- Cuts one 6 ± 0.5 mm hole through 6 mm of paper, with a peak force of 900 N.
- Heights from the underside of the lower guide, which is the roof of the paper gap.
- Slides in two reamed 6.0 mm holes, at 0 to 2 mm and 17.5 to 21 mm.
- Die: 6.04 mm bore, face at −6.7 mm. Under load the frame gives fore and aft more than sideways.
- A crosswise 5 mm pin drives it both ways. The pin swings ±25° on a 12 mm arc round a pivot 35 mm up and 11.5 mm ahead of the punch axis.
- Only about 30 N lifts it near the top of the stroke, 95 N at the bottom.
- Must clear the paper at rest.
- Room round the pin: 6.4 mm from the punch axis towards the pivot, 14 mm above the pin.
- 100,000 yearly; 10,000 full stacks each.

The pin rises and falls by 2 × 12 × sin 25° = 10.1 mm, and that must cover everything. The pin's play in its slot takes 0.2 mm. The tip, hanging on the pin, rests 0.1 mm inside the lower guide. It crosses the 6.7 mm gap, and a V in the end takes another 2.5 mm. That leaves the V's root 0.6 mm below the die's face.

The V spreads the cut over the stroke. Its two points stand left and right, where the frame gives least, and a 0.1 mm cone leads them into the die.

The material is 100Cr6, cold headed, milled, hardened to about 59 HRC and ground to 5.97 mm. Behind a 3 mm cutting land the shank is eased by 0.05 mm a side, so the stack grips less of it on the weak return. Full size resumes 6.7 mm up, in time for the lower guide to steer it as the points reach the die.

The pin also moves 1.1 mm fore and aft, so its slot is 7 × 5.2 mm, in an 11 mm head.

The part in OpenSCAD (millimetres):

```openscad
/* Punch. The V leaves two cutting points. They stand left and right, since the frame gives fore and aft, and enter the die first to steer the edge.
The eye is a slot, as the drive pin swings on an arc.
Heights here are from the points, which are drawn 0.2 mm above the lower guide's underside, with the pin midway up its slot. */

$fn = 96;

HOLE_D = 6;
PAPER_GAP = 6.7;
PIVOT_H = 35;
CRANK = 12;
SWING = 50;
STROKE = 2 * CRANK * sin(SWING / 2);
PUNCH_HEAD_D = 11;
PUNCH_D = HOLE_D - 0.03;
PUNCH_HEAD_L = 12;
TIP_H = 0.2;
VEE_ANGLE = 42;
VEE_R = 0.25;
LEAD = 0.1;  // a cone on the points leads them into the die
LEAD_H = 0.3;
LAND_H = 3;  // behind its land the shank is eased, so that the stack lets go of it
RELIEF = 0.05;
RELIEF_RAMP = 0.8;
POINT_X = HOLE_D / 2 - LEAD;
VEE_APEX = POINT_X * tan(VEE_ANGLE);
EYE_W = 5.2;
EYE_L = 7;
EYE_Z = PIVOT_H + STROKE / 2 - TIP_H;

// Half section of a punch (radius, height), from the top of its shank on.
function punch_head(shank) =
    let (neck = EYE_Z - PUNCH_HEAD_L / 2, top = EYE_Z + PUNCH_HEAD_L / 2, head = PUNCH_HEAD_D / 2)
    [[shank / 2, neck - 2], [head, neck], [head, top - 0.5], [head - 0.5, top], [0, top]];

PUNCH_TIP = [
    for (p = [
        [LEAD, 0],
        [0, LEAD_H],
        [0, LAND_H],
        [RELIEF, LAND_H + RELIEF_RAMP],
        [RELIEF, PAPER_GAP - RELIEF_RAMP],
        [0, PAPER_GAP]
    ]) [PUNCH_D / 2 - p[0], p[1]]
];

module vee() {
    offset(r = VEE_R)
        offset(delta = -VEE_R)
            polygon([[-2 * POINT_X, -VEE_APEX], [2 * POINT_X, -VEE_APEX], [0, VEE_APEX]]);
}

module vee_cut() {
    rotate([90, 0, 0])
        linear_extrude(height = 2 * PUNCH_D, center = true)
            vee();
}

module eye() {
    hull()
        for (side = [-1, 1])
            translate([0, side * (EYE_L - EYE_W) / 2, EYE_Z])
                rotate([0, 90, 0])
                    cylinder(d = EYE_W, h = 2 * PUNCH_HEAD_D, center = true);
}

module punch() {
    difference() {
        rotate_extrude()
            polygon(concat([[0, 0]], PUNCH_TIP, punch_head(PUNCH_D)));
        vee_cut();
        eye();
    }
}

punch();
```
